Design the seat that carries a wire feeder behind the elbow of a welding robot. Its datum is the centre of four M6 threads in a vertical pad that faces rearward, at ±14 mm across and ±21 mm up. The feeder stands on a 3 mm insulating plate whose underside is 123 mm above the datum. Two M10 bolts come up from below, 147.5 and 287.5 mm behind the pad and 14 mm to the right; each runs in an insulating bush 12.6 mm across and 10.5 mm long, which also passes the plate. Feeders differ, so the bolts need about 20 mm of adjustment fore and aft. The load is 150 N, centred 218 mm behind the pad, and doubles when the arm accelerates. Spatter and dust are normal. Make 300 a year.

A vertical face and a level seat must be joined stiffly, so I fold one piece of steel into a web with two flanges. Laser and brake need no special tools, and there is no weld to pull it out of square.

The material is 8 mm S235. The load gives 150 N x 0.218 m = 33 N m, which twists the 68 mm high front flange: 3 x 33,000/(68 x 8²) = 23 MPa, or 45 MPa when doubled. In 4 mm plate that would be about 180 MPa of shear, beyond yield. Each of the upper M6 screws sees 33/(2 x 0.042) = 390 N.

The web is deepest near the pad, where the moment is largest, and tapers to the rear. The top flange is 270 mm long and reaches 108 mm across under the feeder. Its slots are 13 mm wide for the bushes, with 24 mm between end centres for adjustment. Both bends have a 12 mm inside radius.

The model, in FreeCAD:

```python
"""Feeder tray, drawn on its side: x is forward, y up, and z to the robot's right from the web's outer face.

The datum, the centre of the four M6 threads on the pad, is at (-90, 0, 44).
TRAY_SCREWS and FEEDER_BOLTS are placed as on the robot: x forward, y to its left, z up, with the datum at (-90, -24, 0).
"""

import math

import FreeCAD as App
import Part
from FreeCAD import Vector

CLEARANCE = {2.5: 2.9, 3: 3.4, 4: 4.5, 5: 5.5, 6: 6.6, 8: 9, 10: 11, 12: 13.5, 16: 18}
FEEDER_PAD = -90
FEEDER_X = (-405, -210)
FEEDER_Z = (126, 326)
TRAY_THICK = 8
FEEDER_LIFT, BUSH_D = 3, 13  # the plate and bushes that insulate the feeder from its tray


def corners(x, y):
    return [(x, y), (-x, y), (-x, -y), (x, -y)]


def prism(points, height):
    """An upright prism on points (x, y), or (x, y, radius) where the corner is rounded."""
    outline = [Vector(p[0], p[1], 0) for p in points]
    solid = Part.Face(Part.makePolygon(outline + outline[:1])).extrude(Vector(0, 0, height))
    for x, y, r in (p for p in points if len(p) == 3):
        middle = Vector(x, y, height / 2)
        solid = solid.makeFillet(r, [e for e in solid.Edges if e.CenterOfMass.distanceToPoint(middle) < 0.01])
    return solid


TRAY_SCREWS = [(-24 + y, z) for y, z in corners(14, 21)]  # (y, z)
FEEDER_BOLTS = [(sum(FEEDER_X) / 2 + x, -38) for x in (70, -70)]  # (x, y)


def flange(thick, radius, at, out, along, reach):
    """A flange bent up 90 degrees. at: the start of the web's edge; out: away from the web; along: the bend, to its end."""
    outer = radius + thick
    slant = math.sqrt(0.5)

    def point(x, z):
        return at + out * x + Vector(0, 0, z)

    profile = Part.Wire([
        Part.Arc(point(0, 0), point(outer * slant, outer - outer * slant), point(outer, outer)).toShape(),
        Part.LineSegment(point(outer, outer), point(outer, reach)).toShape(),
        Part.LineSegment(point(outer, reach), point(radius, reach)).toShape(),
        Part.LineSegment(point(radius, reach), point(radius, outer)).toShape(),
        Part.Arc(point(radius, outer), point(radius * slant, outer - radius * slant), point(0, thick)).toShape(),
        Part.LineSegment(point(0, thick), point(0, 0)).toShape(),
    ])
    return Part.Face(profile).extrude(along)


def slot(x, y, z, centres, width, depth):
    """A slot along x, cut down from a face at height y."""
    a, r = centres / 2, width / 2
    profile = Part.Wire([
        Part.LineSegment(Vector(x - a, y, z - r), Vector(x + a, y, z - r)).toShape(),
        Part.Arc(Vector(x + a, y, z - r), Vector(x + a + r, y, z), Vector(x + a, y, z + r)).toShape(),
        Part.LineSegment(Vector(x + a, y, z + r), Vector(x - a, y, z + r)).toShape(),
        Part.Arc(Vector(x - a, y, z + r), Vector(x - a - r, y, z), Vector(x - a, y, z - r)).toShape(),
    ])
    return Part.Face(profile).extrude(Vector(0, -depth, 0))


TRAY_WEB_W, TRAY_TOP, TRAY_FRONT = -20, (-410, -140, 108), (-34, 34, 70)  # the web's outer face; from, to and reach of each flange
TRAY_BEND = 12
TRAY_EDGE_X, TRAY_EDGE_Z = FEEDER_PAD - TRAY_BEND - TRAY_THICK, FEEDER_Z[0] - FEEDER_LIFT - TRAY_BEND - TRAY_THICK
TRAY_WEB = [(TRAY_EDGE_X, TRAY_FRONT[0]), (TRAY_EDGE_X, TRAY_FRONT[1] + 6), (TRAY_TOP[1] + 6, TRAY_EDGE_Z), (TRAY_TOP[0], TRAY_EDGE_Z),
            (TRAY_TOP[0], 84, 10), (-150, TRAY_FRONT[0], 20)]
TRAY_FLANGES = [
    (Vector(TRAY_TOP[0], TRAY_EDGE_Z, 0), Vector(0, 1, 0), Vector(TRAY_TOP[1] - TRAY_TOP[0], 0, 0), TRAY_TOP[2]),
    (Vector(TRAY_EDGE_X, TRAY_FRONT[0], 0), Vector(1, 0, 0), Vector(0, TRAY_FRONT[1] - TRAY_FRONT[0], 0), TRAY_FRONT[2]),
]
TRAY_SLOTS = [(x, -y - TRAY_WEB_W) for x, y in FEEDER_BOLTS]
TRAY_CUTS = [Part.makeCylinder(CLEARANCE[6] / 2, TRAY_THICK, Vector(FEEDER_PAD, z, -y - TRAY_WEB_W), Vector(-1, 0, 0))
             for y, z in TRAY_SCREWS]

tray = prism(TRAY_WEB, TRAY_THICK)
tray = tray.multiFuse([flange(TRAY_THICK, TRAY_BEND, *bent) for bent in TRAY_FLANGES]).removeSplitter()
slots = [slot(x, FEEDER_Z[0] - FEEDER_LIFT, z, 24, BUSH_D, TRAY_THICK) for x, z in TRAY_SLOTS]
for tool in slots + TRAY_CUTS:
    tray = tray.cut(tool)

result = tray.removeSplitter()
Part.show(result)
```
